- Removable deck panel over a vehicle's right middle wheel; people and cargo stand on it. 200 a year.
- Datum: edge beam's outer face and top, at the middle support arm; x toward the tail, y inboard.
- The beam is 50 square with 8 mm corner radii. Arms, 60 wide and level with it, lie at x 0 and ±490; the next panels share the outer two.
- M6 threads in the arms: x ±15 and ±475, y 87, 157 and 227.
- The tub's sill lies 2 lower, flat from y 271. A hatch begins at y 282, its top 3 above the datum; the deck must be flush.
- Rail and arch bolts pass through at x 9, 81, 135 and 380, y 27; a 20 mm cable bush at x 305, y 32.
- A rubbing strip screws to the beam's side through the panel: M6 at x -408, -242 and -76, 20 down.
- Load: 1 kN from a pallet's corner. Mud from below.

To lie flush with the hatch the panel has to be 3 mm thick, so the question is whether 3 mm is strong enough. Between beam and sill it spans about 229 mm. If a strip 200 mm wide takes the pallet's corner, it sees 1,000 x 229 / 4 / 300 = 190 MPa. S355 takes that; S235 would be close to its limit. The inner edge overlaps the sill and comes to rest on it after 2 mm of sag.

The sheet is laser-cut and bent once. A 60 mm skirt hangs over the beam, hides it and stiffens the outer edge, and the rubbing strip clamps it. The panel is 979 mm long and ends in the middle of the outer arms, with a 1 mm seam to each neighbour.

All screw holes are 6.6 mm, which leaves an M6 screw 0.3 mm of play each way. A welded frame can easily stray by 1 mm over the 950 mm between the outer screws. So the threads under the panel must be drilled and tapped after welding, through a jig with the panel's hole pattern; only then do the twelve deck screws surely find theirs. Cut edges are broken by 0.3 mm for the hands that lift it.

The model, in FreeCAD:

```python
"""Right middle wing, drawn where it sits on the vehicle: x toward the tail, y outboard from the vehicle's middle, z up from the ground.
The brief's datum lies at x 0, y 617, z 737, and its y runs the other way."""

import math
import FreeCAD as App
import Part
from FreeCAD import Vector


def grid(xs, ys):
    return [(x, y) for x in xs for y in ys]


def both(*values):
    return [way * v for v in values for way in (-1, 1)]


CLEAR = {3: 3.4, 4: 4.5, 5: 5.5, 6: 6.6, 8: 9, 10: 11, 12: 13.5, 16: 17.5, 20: 21}  # ISO 273 clearance holes
DECK_Z, DECK_HALF, DECK_EDGE = 740, 620, 60
SKIN, SKIN_R = 3, 3
EDGE_BREAK = 0.3  # brushed on panels that are too large to tumble
SEAM_GAP, SEAM_SCREW = 1, 15
COVER_HALF = 335
WING_SEAM = 490
OUTRIGGERS_X = [0, *both(WING_SEAM)]
WING_SCREWS_Y = [390, 460, 530]
STRIP_Z = 717
LONG_STRIP, LONG_STRIP_X, STRIP_END = 372, -242, 20
RAIL_Y = 590
FRONT_RAIL_X = 45
FOOT_BOLT = 36
ARCH_BOLTS_X = (135, 380, 580)
STOP_X = 305
STOP_CABLE_Y = 585
STOP_HOLE = 20  # passes the plug of the button's lead


def folded(x, inner):
    """Section of the bent sheet at x, from the flange's lower edge to the deck's inner edge."""
    bend_y, bend_z = DECK_HALF - SKIN - SKIN_R, DECK_Z - SKIN - SKIN_R
    bottom = DECK_Z - DECK_EDGE

    def line(a, b):
        return Part.LineSegment(Vector(x, *a), Vector(x, *b)).toShape()

    def arc(radius):
        d = radius * math.sqrt(0.5)
        return Part.Arc(
            Vector(x, bend_y + radius, bend_z),
            Vector(x, bend_y + d, bend_z + d),
            Vector(x, bend_y, bend_z + radius),
        ).toShape()

    return Part.Face(Part.Wire([
        line((DECK_HALF, bottom), (DECK_HALF, bend_z)),
        arc(SKIN_R + SKIN),
        line((bend_y, DECK_Z), (inner, DECK_Z)),
        line((inner, DECK_Z), (inner, DECK_Z - SKIN)),
        line((inner, DECK_Z - SKIN), (bend_y, DECK_Z - SKIN)),
        arc(SKIN_R),
        line((DECK_HALF - SKIN, bend_z), (DECK_HALF - SKIN, bottom)),
        line((DECK_HALF - SKIN, bottom), (DECK_HALF, bottom)),
    ]))


def deck_holes(points, diameter):
    """Drills for the deck, down through the skin."""
    return [Part.makeCylinder(diameter / 2, SKIN, Vector(x, y, DECK_Z), Vector(0, 0, -1)) for x, y in points]


def flank_holes(points, diameter):
    """Drills for the upright flange, outward through the skin."""
    return [Part.makeCylinder(diameter / 2, SKIN, Vector(x, DECK_HALF - SKIN, z), Vector(0, 1, 0)) for x, z in points]


FOOT_BOLTS_X = [FRONT_RAIL_X + dx for dx in both(FOOT_BOLT)]
STRIP_SCREWS_X = [LONG_STRIP_X + k * (LONG_STRIP / 2 - STRIP_END) for k in (-1, 0, 1)]
WING_SCREWS = grid([x + dx for x in OUTRIGGERS_X for dx in both(SEAM_SCREW)], WING_SCREWS_Y)


def wing(x0, x1):
    """Deck skin over the wheels from x0 to x1, folded down over the edge beam; drawn on the right."""
    def within(points):
        return [p for p in points if x0 < p[0] < x1]

    inner = COVER_HALF + SEAM_GAP
    start, end = x0 + SEAM_GAP / 2, x1 - SEAM_GAP / 2
    panel = folded(start, inner).extrude(Vector(end - start, 0, 0))

    # Outer borders of the sheet, without the short edges across its thickness
    borders = []
    for line in panel.Edges:
        c = line.CenterOfMass
        on_rim = (
            c.x < start + 0.01
            or c.x > end - 0.01
            or c.y < inner + 0.01
            or c.z < DECK_Z - DECK_EDGE + 0.01
        )
        if on_rim and abs(line.Length - SKIN) > 0.01:
            borders.append(line)
    panel = panel.makeChamfer(EDGE_BREAK, borders)

    drills = deck_holes(within(WING_SCREWS), CLEAR[6])
    drills += deck_holes(within(grid([*FOOT_BOLTS_X, *ARCH_BOLTS_X], [RAIL_Y])), CLEAR[6])
    drills += deck_holes([(STOP_X, STOP_CABLE_Y)], STOP_HOLE)
    drills += flank_holes(grid(STRIP_SCREWS_X, [STRIP_Z]), CLEAR[6])
    return panel.cut(drills)


result = wing(-WING_SEAM, WING_SEAM)
Part.show(result)
```
